Each of the eight characters that our label gun prints comes from an endless band of type, so this is 1.6 million a year. Each band must offer at least 25 symbols.

It runs round a driving wheel and a fixed anvil. Datum is the wheel's axis. The wheel has a radius of 6.5 mm and eight teeth, 0.45 mm high and about 1.2 mm wide at the foot; an eighth of a turn must bring up the next symbol. The anvil's face is 71.1 mm below the axis: 5 mm wide, with corners of 0.8 mm radius, so 3.4 mm of it is flat. The type's face must be 73 mm below the axis. Bands sit at 2.2 mm pitch, with dividers 0.35 mm thick between them.

The worst squeeze presses about 6 N on each band. It must not stretch in use or lose its tension, and the ink is oil-based.

An eighth of a turn moves the band about 5.7 mm, and the loop is about 170 mm long, so it holds exactly 30 symbols.

Nitrile rubber stands the oil in the ink, but rubber alone would creep. The band is therefore moulded round a 0.2 mm polyester cord, which holds length and tension. The loop is moulded 0.2 mm inside its wheel and anvil all round, so it goes on stretched by 2 x pi x 0.2 = 1.3 mm.

The 1.9 mm between anvil and type face is made up of a 0.7 mm block, a 0.6 mm web and a 0.6 mm pad. Blocks with flat backs, about 4 mm long, sit square on the anvil behind 3.4 mm pads. Between them only the web remains, as a hinge, so the band bends there and not under a character. The grooves at the hinges also take the wheel's teeth. At 1.7 mm wide, the band has 0.15 mm to spare between dividers.

CAD program (FreeCAD, mm):

```python
"""Type band."""

from math import acos, atan2, cos, degrees, hypot, radians, sin
import FreeCAD as App
import Part
from FreeCAD import Vector


def polar(r, angle, centre=(0, 0)):
    return centre[0] + r * cos(radians(angle)), centre[1] + r * sin(radians(angle))


type_drop = 73
band_w = 1.7
band_t = 0.6
pad_h = 0.6
pad_length = 3.4
lug_h = 0.7
pads = 30
band_wheel_r = 6.5
anvil_half = 2.5
anvil_r = 0.8
cord_d = 0.2
band_stretch = 0.2  # a band is stretched on, to about 1.5 N; it is drawn as moulded, so far into its wheel and its anvil
anvil_drop = type_drop - lug_h - band_t - pad_h


def both_sides(half):
    return [*half, *[(-c[0], *c[1:]) for c in half[::-1]]]


def band_loop(gap):
    """The edges of a line round wheel and anvil, so far from the band's back."""
    r, foot = band_wheel_r - band_stretch + gap, anvil_r - band_stretch + gap
    corner = (anvil_half - anvil_r, anvil_r - anvil_drop)
    run = degrees(atan2(*corner[::-1]) + acos((r - foot) / hypot(*corner)))

    def right(p):
        return Vector(p[0], 0, p[1])

    def left(p):
        return Vector(-p[0], 0, p[1])

    high, low, flat = polar(r, run), polar(foot, run, corner), polar(foot, -90, corner)
    turn = [flat, polar(foot, -45, corner), low]
    return [
        Part.LineSegment(left(flat), right(flat)).toShape(),
        Part.Arc(*map(right, turn)).toShape(),
        Part.LineSegment(right(low), right(high)).toShape(),
        Part.Arc(right(high), right((0, r)), left(high)).toShape(),
        Part.LineSegment(left(high), left(low)).toShape(),
        Part.Arc(*map(left, turn[::-1])).toShape(),
    ]


def slab(wire, width):
    """The inside of a wire in the XZ plane, half the width to each side."""
    face = Part.Face(wire).translated(Vector(0, -width / 2, 0))
    return face.extrude(Vector(0, width, 0))


def ring(inner, outer, width):
    """A closed strip between two such lines."""
    outside, inside = [slab(Part.Wire(band_loop(gap)), width) for gap in (outer, inner)]
    return outside.cut(inside)


# Flat-backed blocks joined by thin hinges; each carries a character's pad, which is plain
line = band_loop(lug_h)
line_length = sum(edge.Length for edge in line)
first = line[0].Length / 2


def on_line(k, along=0):
    """Point and direction on the line, so far along from pad k."""
    s = (first + k * line_length / pads + along) % line_length
    for edge in line:
        if s <= edge.Length:
            break
        s -= edge.Length
    u = edge.getParameterByLength(s)
    return edge.valueAt(u), edge.tangentAt(u)


def beside(k, along, out):
    p, t = on_line(k, along)
    return p + Vector(t.z, 0, -t.x) * out


band = ring(0, lug_h, band_w)
for k in range(pads):
    notch = [beside(k + 0.5, *p) for p in both_sides([(0.95, -lug_h - 0.2), (0.3, 0.1)])]
    band = band.cut(slab(Part.makePolygon([*notch, notch[0]]), 2 * band_w))

band = band.fuse(ring(lug_h, lug_h + band_t, band_w)).removeSplitter()
for k in range(pads):
    p, t = on_line(k)
    outward = Vector(t.z, 0, -t.x)
    half = [(pad_length / 2, 0), (pad_length / 2, band_t + pad_h)]
    pad = [p + t * along + outward * out for along, out in both_sides(half)]
    band = band.fuse(slab(Part.makePolygon([*pad, pad[0]]), band_w))
band = band.removeSplitter()

# Moulded into the band, the cord keeps its length and its tension; it is drawn square
band = band.cut(ring(lug_h, lug_h + cord_d, cord_d)).removeSplitter()

result = band
Part.show(result)
```
